Two of these hold the pivot pins of a robot's rocking rear axle, one at each end of the pivot.

- Each stands welded on a level steel plate whose top lies 20 mm below the pivot axis.
- The deck's underside is 20 mm above the axis. Nothing may touch it while the axle rocks ±2.5 degrees.
- A 16 mm pin is pressed in, 0.03 mm oversize over a 19 mm long seat, and must never turn or creep out.
- The pin's free end runs in a flanged bush. The bush's flange begins 60.2 mm from the middle of the axle, and 0.2 mm of play is wanted. The hanger that holds the bush is 52 mm wide, begins 61.2 mm from the middle and ends 4 mm above the plate.
- Towards the middle there is free room down to 20 mm from it.
- Load on the pin: 1.35 kN upright, centred 69 mm from the middle, and 800 N sideways.
- Both pins must line up.
- 200 a year.

Length of press seat decides the thickness. The pin's seat is 19 mm long, so the lug is cut from 20 mm S235, with its outer face at 60 mm to leave the 0.2 mm of play. The load alone would need far less: 1,350 N upright and 800 N sideways make 1,570 N, which is 5 MPa on the seat's 16 × 19 mm, and the load's overhang of 19.5 mm from the seat's middle raises that to about 37 MPa at the seat's outer end.

Its outline is a taper, 70 mm wide at the weld and 32 mm at the top, with 10 mm corners. The top ends 16 mm above the axis. That leaves 8 mm of steel over the hole and 4 mm to the deck, of which rocking uses less than 1 mm.

The pin's overhang bends the foot with 1,350 N × 19 mm = 26 N m, about 6 MPa over 70 × 20 mm. The hole is reamed to 16 mm before welding, and a bar through both lugs keeps them in line while they are welded.

The outer face gets no weld. A 5 mm bead there would stand 3.8 mm high under the hanger, which comes within 3.4 mm of the plate as the axle rocks. So the lug is welded with 5 mm beads along its inner face and both ends only. The upright load then pulls on the inner bead with 1,350 N × 9 / 20 = 610 N, under 3 MPa. The model below is the lug before welding, and its first lines say where the beads go.

The model, in CadQuery:

```python
"""Rocker lug.

Welded with 5 mm beads along its inner face, at y = 40, and both ends; the outer face gets none, as the hanger swings close over the plate there.
"""

import cadquery as cq

BEAM_H = 60
DECK_TOP, DECK_T = 270, 12
BEAM_Z = DECK_TOP - DECK_T - BEAM_H
ROCKER_Z = 238
ROCKER_T = 20
ROCKER_TOP = BEAM_Z + ROCKER_T - ROCKER_Z
PIVOT_D = 16
PIVOT_BOSS = 16
ROCKER_LUG_Y = 40
ROCKER_LUG_W = 70

half, y = ROCKER_LUG_W / 2, ROCKER_LUG_Y

result = (
    cq.Workplane("XZ", origin=(0, y, 0))
    .polyline([(-half, ROCKER_TOP), (half, ROCKER_TOP), (PIVOT_BOSS, PIVOT_BOSS), (-PIVOT_BOSS, PIVOT_BOSS)])
    .close()
    .extrude(-ROCKER_T)
    .faces(">Z")
    .edges("|Y")
    .fillet(10)
    .faces("<Y")
    .workplane(origin=(0, y, 0))
    .hole(PIVOT_D)
)
```
